- Couples an 18 gauge needle to the hand-pushed carriage of a guide rail; sterile, used once, 1,000 a year.
- Datum: the needle's axis; x across, y toward the carriage, z up from the guide.
- Carriage: flat face at y = 9.5, from z = 119.5 to 130.5, 19.2 mm wide. It has a socket 5 mm (z) by 4 mm (x), 6.3 mm deep, centred at z = 125.5, and two 5 × 2 mm magnets flush at x = ±5.6, z = 124.3.
- Needle: 1.27 mm. Its hub has a 3.6 mm collar from z = 128.2 to 129.2, with a flat 1.1 mm from the axis on the carriage's side; the hub widens above 130.5.
- A sprung jaw holds the needle from the front. It turns on a 1.5 mm pin at x = -6.3, y = 0.5 and fills z = 121.9 to 129. In front of the needle it rises to z = 130.5; its lip there hooks over the hub's collar, 1.05 mm from the axis, and holds the needle when tissue pushes it back. Its spring, 3 mm across and 4.3 mm long, lies along x at y = 5.2.
- Push along the needle: 5 N.
- It must come off by hand.

The push acts 9.5 mm in front of the carriage, so the joint sees thrust and a tilting moment of 5 × 9.5 = 48 N mm. A moulded key takes the thrust: 4.6 by 3.6 mm, 6 mm long, with 0.2 mm of play a side. Even if it carried the whole moment, its root would see 48 / 12.7 = 4 MPa.

Two matching magnets take the tilt and let the piece pull off. A push on the hub pivots it on its bottom edge, 3.8 mm away, so each must hold about 6 N; that is to be tested.

Tissue pushes the needle up, and tips the piece the other way, on its top edge. That edge is 6.2 mm from the magnets, so each needs only 4 N. The back face has no draft and is flat at y = 9.5. With the 0.6° of the other walls, its top edge would stand 0.1 mm off the carriage, and the piece could rock and tilt the needle. The back slide forms this face, so it needs no draft.

The needle lies in an open 90° groove, 7.7 mm long below the hub's seat. The groove has no draft, because it aims the needle. A seat at z = 128.2 carries the hub's collar, and its flat sets which way the bevel faces.

PC-ABS is moulded with one slide from the side for the jaw's room and spring pocket, and another from the back for the dock. The thick half is cored from below.

CAD program (build123d, mm):

```python
"""Needle adapter."""

from math import radians, sin
from build123d import *

FINE_DRAFT = 0.6
PIN_TIGHT = 1.48
SPRING_D = 3
SPRING_FITTED = 4.3
LEAD_IN = 0.3
SLIDE_PLAY = 0.2
LEDGE_END = 130.5
LEDGE_FRONT = 9.5
DOCK_X, DOCK_MAGNET, DOCK_MAGNET_X, DOCK_MAGNET_Y, DOCK_KEY = 125.5, (5, 2), 124.3, 5.6, (2.5, 2, 6)  # the key takes the needle's thrust, and the magnets its moment
NEEDLE_D = 1.27
HUB_FLAT = 1.1
HUB_COLLAR_D = 3.6
HUB_COLLAR_Z = (128.2, 129.2)
ADAPTER_BOTTOM, JAW_PIN, JAW_SPRING_Y, JAW_Z = 120.5, (-6.3, 0.5), 5.2, (121.9, 129)
ALONG_X, ALONG_Y = Plane.YZ, Plane.ZX  # sketches in (y, z) and in (z, x)


def outline(*corners):
    """A polygon; a corner is (x, y) or (x, y, radius)."""
    with BuildSketch() as s:
        Polygon(*[c[:2] for c in corners], align=None)
        for x, y, radius in (c for c in corners if len(c) > 2 and c[2]):
            fillet(s.vertices().sort_by_distance((x, y, 0))[0], radius)
    return s.sketch


def rect(x0, x1, y0, y1, r=0):
    return outline((x0, y0, r), (x1, y0, r), (x1, y1, r), (x0, y1, r))


def discs(d, *centres):
    with BuildSketch() as s:
        with Locations(*(centres or [(0, 0)])):
            Circle(d / 2)
    return s.sketch


def pad(sketch, start, end, draft=0, on=Plane.XY, mode=Mode.ADD):
    """Extrudes the sketch from start to end; with draft it narrows toward end."""
    for face in sketch.faces():
        solid = Solid.extrude(face, (0, 0, abs(end - start)))
        if draft:
            solid = solid.draft(solid.faces().filter_by(Axis.Z, reverse=True), Plane.XY, draft)
        add(on.offset(start) * (solid if end > start else solid.mirror(Plane.XY)), mode=mode)


def cut(sketch, start, end, draft=0, on=Plane.XY):
    pad(sketch, start, end, draft, on, Mode.SUBTRACT)


def rim(part, z, axis=Axis.Z):
    """The outer edges of the part's largest flat face at that height."""
    return part.faces().filter_by_position(axis, z - 1e-4, z + 1e-4).sort_by(SortBy.AREA)[-1].outer_wire().edges()


def d_section(d, flat):
    return discs(d) & rect(-d, flat, -d, d)


DOCK_MAGNETS = [(DOCK_MAGNET_X, s * DOCK_MAGNET_Y) for s in (1, -1)]


def dock_key(play=0):
    along, across, _ = DOCK_KEY
    return rect(DOCK_X - along + play, DOCK_X + along - play, play - across, across - play, 0.5)


JAW_TAIL = -9.7


def jaw_room():
    """Entered from the side at -x: the jaw's fork and the pocket of its spring."""
    low, high, outside = JAW_Z[0] - 0.1, JAW_Z[1] + 0.1, JAW_TAIL - 0.7
    with BuildPart() as p:
        pad(rect(-5, 2.9, low, high), outside, -2.4, FINE_DRAFT, ALONG_X)
        pad(rect(-5, -0.4, low, high), outside, 0.5, FINE_DRAFT, ALONG_X)
        pad(rect(-5, 7.7, low, high), outside, -8.7, FINE_DRAFT, ALONG_X)
        pad(discs(SPRING_D + 0.3, (JAW_SPRING_Y, sum(JAW_Z) / 2)), outside, JAW_TAIL + SPRING_FITTED, FINE_DRAFT, ALONG_X)
    return p.part


def needle_vee():
    """It has no draft: it aims the needle at the guide."""
    apex = NEEDLE_D / 2 / sin(radians(45))
    return outline((-1.7, -1.2), (-1.7, apex - 1.7), (0, apex), (1.7, apex - 1.7), (1.7, -1.2))


back, half = LEDGE_FRONT, 9.4
with BuildPart() as p:
    pad(outline((-half, -2.4, 1.5), (-1.8, -2.4, 0.5), (-1.75, -0.9), (1.75, -0.9), (1.9, -8.5, 1.2), (half, -8.5, 5.5), (half, back + 0.2), (-half, back + 0.2)), ADAPTER_BOTTOM, LEDGE_END, FINE_DRAFT)
    cut(rect(-10, 10, back, back + 1), ADAPTER_BOTTOM, LEDGE_END)  # the back face has no draft: it seats flat on the carriage
    chamfer(rim(p, LEDGE_END).filter_by(lambda e: e.center().X > 2.9 and e.center().Y < back - 1), 0.8)
    cut(needle_vee(), ADAPTER_BOTTOM, LEDGE_END)
    # Seat of the hub's collar, jaw's room, spring pocket, coring and dock
    cut(Rot(0, 0, 90) * d_section(HUB_COLLAR_D + 0.3, HUB_FLAT + 0.15), LEDGE_END, HUB_COLLAR_Z[0])
    cut(rect(-2.6, 0, -3, -0.6), LEDGE_END, JAW_Z[1])
    add(jaw_room(), mode=Mode.SUBTRACT)
    cut(outline((3.2, -7.1, 0.3), (half - 1.4, -7.1, 4), (half - 1.4, 6.2, 0.5), (-4.2, 6.2, 0.3), (-4.2, 4.2), (-1, 4.2), (-1, 3), (1.4, 3), (3.2, 1.2)), ADAPTER_BOTTOM, LEDGE_END - 1.5, FINE_DRAFT)
    cut(discs(PIN_TIGHT, JAW_PIN), ADAPTER_BOTTOM, LEDGE_END)
    pad(dock_key(SLIDE_PLAY), back - 0.5, back + DOCK_KEY[2], FINE_DRAFT, ALONG_Y)
    chamfer(rim(p, back + DOCK_KEY[2], Axis.Y), LEAD_IN)
    cut(discs(DOCK_MAGNET[0] + 0.05, *DOCK_MAGNETS), back + 1, back - DOCK_MAGNET[1], on=ALONG_Y)

result = p.part
```
